This part pushes the piston of a sealant cartridge through a disc, and the user turns it half a turn to release the pressure; it slides and turns in two 7.5 mm guides, about 2 mm ahead of and 52 mm behind the gun's rear cup. The disc, 2 mm thick with a 7.15 mm hole that has flats 4.15 mm apart, travels with its back face from 2.8 to 226.4 mm ahead of the cup's back. Two pawls work from below with edges up to 10.2 mm wide: one holds 3.1 mm behind the cup, the other pushes from 30.7 to 18.5 mm behind it, two steps of 4.3 mm a squeeze, with up to 1,160 N along the axis and 570 N upward. The handle reaches 53.5 mm behind the cup on the axis; 200,000 a year are needed.

Teeth on one side of a round bar give both push and release: half a turn puts the plain side over the pawls. I use 7 mm S355 bar, nickel plated.

The lift and the off-axis thrust bend the bar between its guides with about 8.7 N·m. Less its direct compression, the notched section, 22.6 mm³, sees about 350 MPa against a yield of 355 MPa. That is tight, so the notches are only 1.5 mm deep.

There are 53 notches at 4.3 mm. Each has a steep face looking rearward and a 27° ramp, and runs straight across the bar, so one broaching stroke cuts them all. They drive the disc to about 2 mm from its forward stop.

The front end is a tenon 4 mm thick between flats. Its shoulders push the disc, and its tip is spread to 7.5 mm to hold it. The rear end is bent by 70° on a 9 mm radius, opposite the teeth, as a handle that also shows which way they face.

CAD program (CadQuery, mm):

```python
"""Rod, drawn released, with its teeth up; half a turn brings them down to the pawls.

x runs forward from the back of the rear cup, with the disc 1.4 mm short of its forward stop.
"""

from math import cos, radians, sin, tan
import cadquery as cq

ROD_D, KNEE_X, KNEE_R, KNEE_ANGLE, GRIP_L, ROD_CHAMFER = 7, -78, 9, 70, 39, 0.5
TOOTH_X, TOOTH_PITCH, TOOTH_DEPTH, RAMP = 205.7, 4.3, 1.5, 27
TOOTH_COUNT = 53  # enough to empty the cartridge
SHOULDER_X = 225
TENON_T = 4
PEEN_D = 7.5
PEEN_H = 1
DISC_T = 2


def polar(r, angle, origin=(0, 0)):
    return origin[0] + r * cos(radians(angle)), origin[1] + r * sin(radians(angle))


def rod_blank(tenon):
    """The bent and toothed rod, with a tenon of that length."""
    knee = (KNEE_X, 0)
    bend = KNEE_R * tan(radians(KNEE_ANGLE / 2))  # from the knee to the ends of its arc
    path = (
        cq.Workplane("XZ")
        .moveTo(SHOULDER_X + tenon, 0)
        .lineTo(KNEE_X + bend, 0)
        .tangentArcPoint(polar(bend, 180 + KNEE_ANGLE, knee), relative=False)
        .lineTo(*polar(GRIP_L, 180 + KNEE_ANGLE, knee))
    )
    rod = (
        cq.Workplane("YZ", origin=(SHOULDER_X + tenon, 0, 0))
        .circle(ROD_D / 2)
        .sweep(path)
        .faces("%PLANE")
        .edges()
        .chamfer(ROD_CHAMFER)
    )

    teeth = cq.Workplane("XZ")
    for k in range(TOOTH_COUNT):
        teeth = (
            teeth.moveTo(TOOTH_X - k * TOOTH_PITCH, ROD_D / 2 - TOOTH_DEPTH)
            .vLine(2)
            .hLine(-2 / tan(radians(RAMP)))
            .close()
        )
    teeth = teeth.extrude(ROD_D, both=True)

    cheeks = (
        cq.Workplane("XZ", origin=(SHOULDER_X + tenon, 0, 0))
        .rarray(1, TENON_T + ROD_D, 1, 2)
        .rect(2 * tenon, ROD_D)
        .extrude(ROD_D, both=True)
    )
    return rod.cut(teeth).cut(cheeks)


peen = (
    cq.Workplane("YZ", origin=(SHOULDER_X + DISC_T, 0, 0))
    .circle(PEEN_D / 2)
    .extrude(PEEN_H)
    .faces(">X")
    .edges()
    .fillet(0.8 * PEEN_H)
)

result = rod_blank(DISC_T + ROD_CHAMFER).union(peen)
```
